- Job: soften the blow when a joint of a foundry robot runs into the end of its travel. Five per robot, 3,000 a year.
- Seat: a flat of about 50 x 44 mm on an iron casting, with one M8 thread in its middle. That thread is the datum.
- Blow: an iron stop comes in parallel to the seat, across its 44 mm side. It passes 2 to 9 mm above the seat, depending on the joint.
- Behind the part, in four of the five places, an iron lug 20 mm high stands 20.5 mm from the datum. In the fifth there is no lug, and blows come from both sides.
- Worst case: 0.43 m/s with 40 kN behind it (11,000 N m at 272 mm). In the place without a lug, 14 kN.
- In that place a smooth cover sweeps past, just under 20 mm above the seat. It may brush the part lightly, but not press on it.
- Stock hardware: M8 cap screw, head 13 x 8 mm; flanged steel sleeve, shank 12 x 6 mm, flange 15.6 x 2 mm.
- Gear oil and release agent get on it.

The blow comes from the side, so the part is a block: 50 mm long, 40 mm through in the direction of the blow, and 20 mm high, so that the passing cover brushes its top by a few tenths at most. Even the highest stop then meets 8 mm of its flat side and the rounded edge above. It is symmetrical, so one part serves all five places.

NBR stands the oil. Compression moulding forms the stepped hole in one go, and 3,000 a year pay for a small mould. The sides have 2 degrees of draft and the top edges a 3 mm radius.

A screw straight on rubber would work loose, so the steel sleeve takes its clamping force. The hole is 11.4 to 11.8 mm for the 12 mm shank, and the web under the flange is 7 mm for a 6 mm gap, so both are held tight. The screw head ends 4 mm below the top.

About 11 mm of rubber lies between the struck side and the hole. It can't carry 40 kN: 40,000 / (50 x 20) = 40 MPa even over the whole side. It takes the first shock and is squeezed against the lug. But the screw head, 8 to 16 mm above the seat, is in the way of every stop, about 13 mm behind the struck side. Even a class 12.9 M8 screw shears at about 0.6 x 1,220 x 36.6 = 27 kN, so the worst blow can break it before the lug stops the joint. After a hard hit, damper, sleeve and screw are all replaced, and the thread is checked. The place without a lug relies on sleeve and screw, and has to be tested.

The part in CadQuery (millimetres):

```python
"""Damper."""

import cadquery as cq

DAMPER = (50, 40, 20)
LIMITER = (12, 6, 15.6, 8)  # the sleeve in a damper: diameter and end of its shank, then of its flange

radius, web = LIMITER[0] / 2 - 0.3, LIMITER[1] + 1  # the limiter stretches the hole and squeezes the web

damper = (
    cq.Workplane("XY")
    .placeSketch(cq.Sketch().rect(*DAMPER[:2]).vertices().fillet(6))
    .extrude(DAMPER[2], taper=2)
    .faces(">Z")
    .edges()
    .fillet(3)
)
bore = (
    cq.Workplane("XZ")
    .polyline([(0, 0), (radius, 0), (radius + 0.2, web), (8, web), (8.5, DAMPER[2]), (0, DAMPER[2])])
    .close()
    .revolve(360, (0, 0), (0, 1))
)

result = damper.cut(bore)
```
